We need a 100 litre spray tank to hang under a drone's hub and drain to its lowest point in level flight. Heights are above ground, x and y from the hub's centre.

- Hub plate above: underside at 897, edge 316 out at front and rear.
- Six hangers end on bosses with 80 mm flanges, welded to the tank's top at height 805: x 0 and ±195, y ±200.
- Legs at y ±238: inner faces at x ±329 at height 805, ±354 at 597.
- Fillers at front and rear and a drain below each take a welded ring with a 113.8 mm spigot. Filler strainers, 78 mm long, must come out past the hub plate.
- Level probe and breather: 12 mm holes on top at (0, 0) and (0, 90).
- Two 12 mm hose outlets near the bottom.

Pumps and filters hang on small welded bosses. Stay above height 250. Contents: pesticide and fertiliser, 0.1 bar in a 2 g landing. 100 a year; no moulded-in inserts.

One hollow piece without seams suits pesticide, and 100 a year suits rotomoulding, whose moulds are simple. I use UV-stabilised HDPE, 4 mm thick, which resists the chemicals and can be spin-welded, so every fitting goes on afterwards.

The upper body, about 600 mm square and 208 high, holds 69 L and passes between the legs. Below height 597 all four sides slope at 45 degrees to a round sump. This funnel holds another 34 L, drains itself but for a film on the small flat corners beside the sump, and gives flat faces for the pumps and filters. The hose outlets are in the sump's side at height 350.

The two filler necks stand out in front and behind, 352 mm from the centre, and tilt outward by 15 degrees so that the strainers draw out past the hub plate. Edges are rounded to 16 mm, which helps the powder build an even wall. Shallow panels, 4 mm deep, stiffen the flat sides. The openings are cut after moulding.

CAD program (CadQuery, mm):

```python
"""Tank."""

from math import atan2, cos, degrees, radians, sin, tan

import cadquery as cq

TANK_ROWS, TANK_WALL, TANK_ROUND = [(805, 273, 300), (597, 302, 303), (380, 85, 86)], 4, 16
TANK_TOP, TANK_KNEE = TANK_ROWS[0][0], TANK_ROWS[1]
NECK_D, NECK_AT, NECK_TILT, NECK_OPENING, CHIN_AT, CHIN_SLOPE, SUMP_Z = 150, (0, -352, 782), 15, 114, (0, -391, 645), 32, 327
SPOUT_SPLAY, SPOUT_BACK, NECK_ROUND = 28, 80, 11
PANEL_Y, PANEL_Z, PANEL_SIZE, PANEL_DEEP, DIMPLE_Z = 145, 710, (210, 92), 4, 673
MOUNT_MARKS = [(x, z) for x in (-207, -163, 163, 207) for z in (644, 736)]
NECK_SPIGOT = 4
LEVEL_AT, VENT_AT, OUTLET_Z = (0, 0), (0, 90), 350
UP = (True, True, False)


def slope(angle):
    return tan(radians(angle))


def on(place, z=0):
    """A workplane on a place, z outward from it."""
    return cq.Workplane(cq.Plane(place * cq.Location((0, 0, z))))


def splayed_round(workplane, r, splay, long):
    """A round whose sides run on toward +y, splayed."""
    x, y = r * cos(radians(splay)), -r * sin(radians(splay))
    wide = x + (long - y) * slope(splay)
    return (
        workplane.moveTo(-x, y)
        .threePointArc((0, -r), (x, y))
        .lineTo(wide, long)
        .lineTo(-wide, long)
        .close()
    )


HALF_TURN = cq.Location((0, 0, 0), (0, 0, 180))
TURNS = (cq.Location(), HALF_TURN)
NECK = cq.Location(NECK_AT, (NECK_TILT, 0, 0))
CHIN = cq.Location(CHIN_AT, (180 - CHIN_SLOPE, 0, 0))  # under the front neck: y up the slope, z outward
FRONT_SLOPE = cq.Location((0, -TANK_KNEE[2], TANK_KNEE[0]), (135, 0, 0))
LEFT_SLOPE = cq.Location((0, 0, 0), (0, 0, -90)) * cq.Location((0, -TANK_KNEE[1], TANK_KNEE[0]), (135, 0, 0))


def tank_face(angle, along, z):
    """On an upright face of the tank, at the front (0) or the right side (90): y up, z outward."""
    (top, *upper), (knee, *lower) = TANK_ROWS[:2]
    a, b = upper[angle % 180 == 0], lower[angle % 180 == 0]
    lean = (b - a) / (top - knee)
    return cq.Location((0, 0, 0), (0, 0, angle)) * cq.Location(
        (along, -b + (z - knee) * lean, z), (degrees(atan2(1, lean)), 0, 0)
    )


def half_space(place, inset):
    return on(place, -inset).box(1600, 1600, 800, centered=UP)


def tank_body(inset):
    """The tank as a solid, or the room inside it."""
    (top, *_), (knee, *_), (low, *_) = TANK_ROWS
    r = NECK_D / 2 - inset
    body = cq.Workplane(origin=(0, 0, low + inset)).box(800, 800, top - low - 2 * inset, centered=UP)
    for angle in (0, 90, 180, 270):
        body = body.cut(half_space(tank_face(angle, 0, knee), inset))
    for turn in TURNS:
        for face in (FRONT_SLOPE, LEFT_SLOPE, NECK):
            body = body.cut(half_space(turn * face, inset))
    body = body.edges().filter(lambda e: e.Center().z > low + inset + 1).fillet(TANK_ROUND - inset)

    for turn in TURNS:
        spout = (
            splayed_round(on(turn * NECK, -inset), r, SPOUT_SPLAY, SPOUT_BACK)
            .extrude(-260)
            .cut(half_space(turn * CHIN, inset))
            .edges()
            .filter(lambda e: e.geomType() != "LINE")
            .fillet(NECK_ROUND - inset)
        )
        body = body.union(spout)

    # the front half, with the roots of its spout rounded, serves for the back too
    front = (
        body.edges("%LINE")
        .filter(
            lambda e: e.Length() > 100
            and r < abs(e.Center().x) < 1.6 * r
            and abs(e.Center().y + TANK_KNEE[2]) < 9
        )
        .fillet(8 + inset)
        .cut(cq.Workplane().box(1600, 800, 2000, centered=(True, False, True)))
    )
    body = front.union(front.rotate((0, 0, 0), (0, 0, 1), 180))

    sump = (
        cq.Workplane(origin=(0, 0, SUMP_Z + inset))
        .circle(r)
        .extrude(low - SUMP_Z + 10)
        .faces("<Z")
        .edges()
        .fillet(NECK_ROUND - inset)
    )
    body = (
        body.union(sump)
        .edges("%CIRCLE")
        .filter(lambda e: abs(e.Center().z - low - inset) < 0.1)
        .sort(lambda e: e.Length())[-1]
        .fillet(6 + inset)
    )

    grow = inset * slope(14) - PANEL_DEEP * slope(62)
    panel = (
        cq.Sketch()
        .rect(PANEL_SIZE[0] + 2 * grow, PANEL_SIZE[1] + 2 * grow)
        .vertices()
        .fillet(11 + grow)
        .reset()
    )
    for side in (90, 270):
        for along in (-PANEL_Y, PANEL_Y):
            body = body.cut(
                on(tank_face(side, along, PANEL_Z), -inset - PANEL_DEEP).placeSketch(panel).extrude(6, taper=-62)
            )
        dimple = tank_face(side, 0, DIMPLE_Z) * cq.Location((0, 0, 14), (90, 0, 0))
        body = body.cut(on(dimple).sphere(23 + inset))
    return body


FILLER_CUT = NECK_OPENING / 2 * sin(radians(NECK_TILT)) + TANK_WALL + 1.5


def filler_openings():
    """They clear the neck rings' leaning spigots."""
    lean = NECK_SPIGOT / 2 * sin(radians(NECK_TILT))
    return (
        cq.Workplane(origin=(0, 0, NECK_AT[2]))
        .pushPoints([(0, way * (NECK_AT[1] + lean)) for way in (-1, 1)])
        .ellipse(NECK_OPENING / 2 + 0.3, NECK_OPENING / 2 * cos(radians(NECK_TILT)) + lean + 0.3)
        .extrude(FILLER_CUT, both=True)
    )


part = (
    tank_body(0)
    .cut(tank_body(TANK_WALL))
    .cut(cq.Workplane(origin=(0, 0, SUMP_Z - 1)).circle(NECK_OPENING / 2).extrude(TANK_WALL + 1.5))
    .cut(filler_openings())
)
for angle in (0, 180):
    for x, z in MOUNT_MARKS:
        part = part.cut(on(tank_face(angle, x, z), 1).circle(5 / 2).extrude(-2))
part = part.cut(
    cq.Workplane(origin=(0, 0, TANK_TOP - TANK_WALL - 1))
    .pushPoints([LEVEL_AT, VENT_AT])
    .circle(12 / 2)
    .extrude(TANK_WALL + 2)
)
for way in (-1, 1):
    outlet = cq.Workplane("XZ", origin=(0, way * (NECK_D / 2 - 9), OUTLET_Z)).circle(12 / 2).extrude(-way * 12)
    part = part.cut(outlet)

result = part
```
